Between a press's ejector rod and the thin pin that pushes out a moulding's sprue, a link is needed. z runs forward from the housing's rear face, which lies 5 mm inside the mould's own: an insulating sheet with a 50 mm hole covers the mould's back.

- Press rod: 8 mm across, pushes with 500 N.
- Housing: bore 10 mm to z 9, then 14 mm. The link rests on that step.
- Travel: 4 mm, ended by a flat face at z 40.1 with a 4.3 mm hole for the pin.
- Pin: 3.99 mm, with a head 8 mm across and 3 thick. It must follow the link both ways.
- Return spring: 8 mm outside, 23 mm long as fitted, between the pin's head and the face at z 40.1.
- 40 a year; up to 120 °C.

The link is a cup. Its 9.7 mm tail reaches the housing's rear face for the press rod, and its 13.9 mm body rests on the step at z 9. The body ends at z 36.1, so its rim meets the flat face after 4 mm. At 500 N that rim, about 59 mm², sees 8 N/mm².

Spring and pin head together take 23 + 3 = 26 mm, which puts the cup's floor at z 14.1. The spring holds the head down on the floor, so the pin needs no other fastening. The cup's 9 mm bore leaves the 8 mm head free to find its own line, and the floor is flat to its edge for the head to sit square.

All of it is round and short, so it is turned from pre-hardened P20 bar, drilled from one end and bored out to a flat floor, as a drill alone would leave a cone there. It needs no heat treatment.

The part in FreeCAD (millimetres):

```python
"""Ejector rod."""

import FreeCAD as App
import Part
from FreeCAD import Vector

EDGE = 0.4
ROOT = 0.5
PIN_STROKE = 4
PUNCH_W = 40
ROD_SEAT_W = 9
PIN_W = 14.1
CORE_W = PUNCH_W + 0.1
ROD_W = CORE_W - PIN_STROKE
SEAT_D = 9.7
ROD_D = 13.9
BORE_D = 9


def rims(shape, places):
    """The round edges at these places, each given as (diameter, z)."""
    return [e for e in shape.Edges if isinstance(e.Curve, Part.Circle)
            and any(abs(e.Curve.Radius - d / 2) < 1e-4 and abs(e.Curve.Center.z - z) < 1e-4 for d, z in places)]


seat = Part.makeCylinder(SEAT_D / 2, ROD_SEAT_W)
body = Part.makeCylinder(ROD_D / 2, ROD_W - ROD_SEAT_W, Vector(0, 0, ROD_SEAT_W))
bore = Part.makeCylinder(BORE_D / 2, ROD_W - PIN_W, Vector(0, 0, PIN_W))
part = seat.fuse(body).removeSplitter().cut(bore)

# Square edges are chamfered and roots rounded; the floor of the bore stays sharp.
part = part.makeChamfer(EDGE, rims(part, [(SEAT_D, 0), (ROD_D, ROD_SEAT_W), (ROD_D, ROD_W), (BORE_D, ROD_W)]))
part = part.makeFillet(ROOT, rims(part, [(SEAT_D, ROD_SEAT_W)]))

result = part
Part.show(result)
```
